Inside a drone's leg actuator, a small gear motor turns an M4 lead screw. This part connects them. Its datum is the face of a steel washer, 9 mm outside and 3.2 mm inside, that rests on the housing. The motor's shaft, 3 mm in diameter with a flat that leaves 2.5 mm, stands 4.4 mm past that face. On the far side a PTFE washer leaves 10.3 mm of length, and the housing's bore is 7.6 mm. The torque is 16 N mm. When the craft lands hard, the screw pushes toward the motor with 530 N, none of which may reach the gears. Two go into each craft, so 200 a year.

Torque has to pass and thrust must not, so the coupling slides on the shaft and is fixed to the screw. One end has a D-shaped bore with 0.05 mm of play. The other is tapped M4, 4.4 mm deep, and the screw is set in it with retaining compound. The screw's end then stays 1.1 mm short of the shaft's tip.

The motor-side face is the thrust collar. After its chamfers it measures 6.4 mm outside and 3.6 mm inside, 22 mm², so 530 N makes 24 MPa, which is easy for brass. The 7 mm outside diameter turns free in the 7.6 mm bore. The length of 9.9 mm leaves 0.4 mm of end play.

C360 brass turns and taps cleanly and runs well against steel and PTFE. The D bore is broached after turning. A cone at its mouth helps the shaft in.

The part in CadQuery (millimetres):

```python
"""Coupling. Joins gear motor and lead screw, and is the screw's thrust collar."""

import math

import cadquery as cq

PITCH = {2: 0.4, 2.5: 0.45, 3: 0.5, 4: 0.7}
BREAK = 0.3
GEAR_SHAFT = 3
GEAR_FLAT = 2.5
COUPLING_D, COUPLING_L, COUPLING_PLAY, COUPLING_TAP, COUPLING_RUN_OUT = 7, 9.9, 0.05, 4.4, 1.1
LEAD_D = 4


def shaft_seat():
    """The motor's shaft with its flat, and the play to slide on it."""
    r = (GEAR_SHAFT + COUPLING_PLAY) / 2
    flat = GEAR_FLAT + (COUPLING_PLAY - GEAR_SHAFT) / 2
    y = math.sqrt(r**2 - flat**2)
    return cq.Workplane("XY").moveTo(flat, -y).lineTo(flat, y).threePointArc((-r, 0), (flat, -y)).close()


seat = shaft_seat().extrude(-COUPLING_L)
lead_end = cq.Workplane("XY", origin=(0, 0, -COUPLING_L))
tap = lead_end.circle(LEAD_D / 2).extrude(COUPLING_TAP)  # M4
run_out = lead_end.circle((LEAD_D - PITCH[LEAD_D]) / 2).extrude(COUPLING_TAP + COUPLING_RUN_OUT)
lead_in = (
    cq.Workplane("XZ")
    .polyline([(0, 0), (GEAR_SHAFT / 2 + BREAK, 0), (0, -GEAR_SHAFT / 2 - BREAK)])
    .close()
    .revolve(360, (0, 0), (0, 1))
)

coupling = (
    cq.Workplane("XY")
    .circle(COUPLING_D / 2)
    .extrude(-COUPLING_L)
    .edges("%CIRCLE")
    .chamfer(BREAK)
    .cut(seat)
    .cut(tap)
    .cut(run_out)
    .cut(lead_in)
)

result = coupling
```
